Below the pan motor of a drone's camera gimbal hangs an arm with the camera. Design the piece that joins them. One per aircraft, 40 a year.

Datum: the centre of the motor's output face, z down.
- The motor is 50 mm across. Its face has four M3 threads, 6 mm deep, on a 34 mm circle.
- A 5 mm lead comes out of its centre and must leave sideways, toward -x, without a sharp bend. Its plug is fitted already.
- The arm is a bar 36 mm wide and 14 mm thick that runs along y. A slot 5.5 mm wide and 45.5 mm long takes two M5 x 25 screws.

The arm must slide 6 mm either way to balance the camera, then lock without twist. It weighs 2.5 kg with its load, at 3 g, and the motor turns it with up to 1.6 N m. Outdoor use.

Sliding and twist are both solved by a groove. It is 36.1 mm wide and 10 mm deep across the post's lower end; its cheeks take the motor's torque, so the screws only clamp. A thumb screw through one cheek takes up the last 0.1 mm.

Two M5 threads lie 14 mm either side of the axis, which in the arm's slot gives 6.25 mm of travel each way, enough for the 6 mm asked. They are 13 mm deep for the 11 mm that the screws reach in.

The post is turned from 46 mm 6061-T6 and is 32 mm long, then milled. Four M3 screws go up to the motor from counterbores in the groove's floor, where the arm covers them.

For the lead there is a 12 mm bore and, toward -x, an open slot 6.5 mm wide and 18 mm deep from the motor's face. The lead is laid in before the post goes on, so its plug need not pass.

The model, in OpenSCAD:

```openscad
// Pan post. Hangs under the pan motor, and z runs down from it. The pan arm lies in its groove, which takes the torque.

$fn = 96;
eps = 0.01;

PITCH = [[3, 0.5], [4, 0.7], [5, 0.8], [6, 1.0], [8, 1.25]];
CLEAR = [[3, 3.4], [4, 4.5], [5, 5.5], [6, 6.6]];
LEAD_IN = 0.5;
DRIVE_PCD = 34;
DRIVE_BORE = 12;
PAN_POST_D = 46;
PAN_POST_H = 22;
PAN_CHEEK = 10;
PAN_CBORE_D = 6;
PAN_CBORE = 6;
SLIDE_PLAY = 0.1;
SLIDE_SCREW_Y = 14;
SLIDE_THREAD = 13;
PAN_SLOT_W = 6.5;
PAN_SLOT_DEPTH = 18;  // the motor's lead is laid in it before the post goes on
PAN_ARM_W = 36;

// Full diameter under a tapped hole: three pitches past the thread.
function drilled_depth(d, thread) = thread + 3 * lookup(d, PITCH);

// A blind tapped hole from z = 0 toward -z, with the tap drill's point.
module tapped_hole(d, thread) {
    core = (d - lookup(d, PITCH)) / 2;
    depth = drilled_depth(d, thread);
    rotate_extrude()
        polygon([
            [0, eps], [d / 2, eps], [d / 2, -thread], [core, -thread],
            [core, -depth], [0, -depth - 0.6 * core]
        ]);
}

SLIDE_W = PAN_ARM_W + SLIDE_PLAY;
RELEASE_Z = PAN_POST_H + PAN_CHEEK / 2;

r = PAN_POST_D / 2;
end = PAN_POST_H + PAN_CHEEK;
c = LEAD_IN;

module blank() {
    rotate_extrude()
        polygon([
            [DRIVE_BORE / 2, 0], [r, 0], [r, end - c],
            [r - c, end], [DRIVE_BORE / 2, end]
        ]);
}

module groove() {
    half = [
        [SLIDE_W / 2, PAN_POST_H],
        [SLIDE_W / 2, end - c],
        [SLIDE_W / 2 + c + eps, end + eps]
    ];
    rotate([90, 0, 0])
        linear_extrude(PAN_POST_D + 2 * eps, center = true)
            polygon(concat(half, [for (i = [2:-1:0]) [-half[i][0], half[i][1]]]));
}

module drive_screw_hole() {
    translate([0, 0, -eps])
        cylinder(d = lookup(3, CLEAR), h = PAN_POST_H + 2 * eps);
    translate([0, 0, PAN_POST_H - PAN_CBORE])
        cylinder(d = PAN_CBORE_D, h = PAN_CBORE + eps);
}

difference() {
    blank();
    groove();

    translate([-PAN_POST_D, -PAN_SLOT_W / 2, -eps])
        cube([PAN_POST_D, PAN_SLOT_W, PAN_SLOT_DEPTH + eps]);

    for (angle = [45:90:315])
        rotate([0, 0, angle])
            translate([DRIVE_PCD / 2, 0, 0])
                drive_screw_hole();

    for (y = [-SLIDE_SCREW_Y, SLIDE_SCREW_Y])
        translate([0, y, PAN_POST_H])
            tapped_hole(5, SLIDE_THREAD);

    translate([0, 0, RELEASE_Z])
        rotate([0, 90, 0])
            cylinder(d = 4, h = PAN_POST_D);
}
```
